- Small plate on the front of a motor soft starter that carries the circuit's marking. The panel builder takes it off to mark it and puts it back, without tools.
- Seat in the front cover: 20.4 x 7.4 mm, flat, 1.3 mm behind the cover's foremost face. The cover slopes away around the seat; the tag may stand above this slope, but not in front of the foremost face.
- In the middle of the seat is a port, 5.4 mm along the tag and 5 mm across it. It narrows to 5.2 x 4.8 mm at its rear edge, 7.7 mm behind the seat. That edge is free to catch on.
- A notch in the cover at one end of the seat lets a fingernail under the tag.
- Indoor cabinet, 40 °C.
- One per starter: 20,000 a year.

The tag has to hold by itself and still come away with a fingernail, so it snaps in with two hooks that let go under a straight pull. Their catch faces slope at 45°, which turns the pull into a sideways push that bends the hooks inward.

Each hook is about 0.5 mm thick and 3 mm wide, and its barb's crest lies 8.3 mm from the plate. Passing the port bends it about 0.6 mm: 1.5 x 0.5 x 0.6 / 8.3² = 0.7% strain, which PBT-GF30 bears.

The hooks are this slim for the fingernail. At 9,500 MPa each pushes sideways with 9,500 x 3 x 0.5³ x 0.6 / (4 x 8.3³) = 0.93 N; on a 45° slope with friction of 0.3, the two take a straight pull of 2 x 0.93 x 1.3 / 0.7 = 3.5 N. A nail at one end needs about half of it, as the tag tips on its other end. Hooks 0.8 mm thick and 5 mm wide, which would fill the port, would take (0.8 / 0.5)³ x 5 / 3 = 6.8 times as much, 24 N, and a nail at one end would make them bind: to free the barbs, it must tip the tag by about 0.6 mm in 10 mm, which swings the hooks 7.7 x 0.6 / 10 = 0.5 mm sideways at the port's rear edge. There 5 mm wide hooks would have 0.1 mm on each side; these have 1.1 mm. The seat's sides keep the tag from twisting.

The plate measures 20 x 7 x 1.2 mm. That leaves 0.2 mm of play all round and puts its face 0.1 mm behind the cover's foremost face, though up to 0.8 mm above the slope beside it. A 0.2 mm chamfer breaks its front edges.

The face stays there because the barbs hold the tag down. Their slopes start 7.6 mm behind the plate, 0.1 mm in front of the port's rear edge, and so rest on that edge. If they started 0.2 mm behind it, to snap in with play, the tag could lift 0.27 mm and stand 0.17 mm in front of the foremost face, which is not allowed.

Injection moulding makes plate and hooks in one piece. A slide behind each barb frees the undercut.

CAD program (FreeCAD, mm):

```python
"""Marker tag."""

import math
import FreeCAD as App
import Part
from FreeCAD import Vector

PLAY = 0.2
FACE_Z = 181.5
HOOK_BARB = 0.7
HOOK_NOSE = 2.3
HOOK_PLAY = 0.15
TAG_HOOK = (0.5, 45)
TAG_HOOK_W = 3  # leaves the hooks room to swing in the port when a nail tips the tag
TAG_HOOK_RISE = 0.3  # brings the barbs nearer to the plate, so that their slopes rest on the port's edge
TAG = (20, 7, 1.2)
TAG_Z = 180.2
TAG_PORT = (5.4, 5)
PORT_DEPTH = 9


def hooks(spots_x, width, opening, root_z, edge_z, thickness, angle):
    """Snap hooks that hang from root_z at both ends of an opening; their barbs spring out just behind its edge.

    A square catch face locks; a sloped one lets go when it is pulled.
    """
    back_y, catch_z = opening / 2 - HOOK_PLAY, edge_z - PLAY
    crest_y, crest_z, tip_z = back_y + HOOK_BARB, catch_z - HOOK_BARB / math.tan(math.radians(angle)), catch_z - HOOK_NOSE
    section = [(back_y, root_z), (back_y - thickness - 0.1, root_z), (back_y - thickness + 0.1, tip_z),
               (back_y, tip_z), (crest_y, crest_z - 0.4), (crest_y, crest_z), (back_y, catch_z)]
    solids = []
    for x in spots_x:
        points = [Vector(x - width / 2, y, z) for y, z in section]
        hook = Part.Face(Part.makePolygon(points + points[:1])).extrude(Vector(width, 0, 0))
        solids += [hook, hook.mirror(Vector(0, 0, 0), Vector(0, 1, 0))]
    return solids


tag = Part.makeBox(*TAG, Vector(-TAG[0] / 2, -TAG[1] / 2, 0))
tag = tag.makeChamfer(0.2, [e for e in tag.Edges if abs(e.CenterOfMass.z - TAG[2]) < 1e-6])
tag = tag.fuse(hooks((0,), TAG_HOOK_W, TAG_PORT[1], 0, FACE_Z - PORT_DEPTH - TAG_Z + TAG_HOOK_RISE, *TAG_HOOK))

result = tag.removeSplitter()
Part.show(result)
```
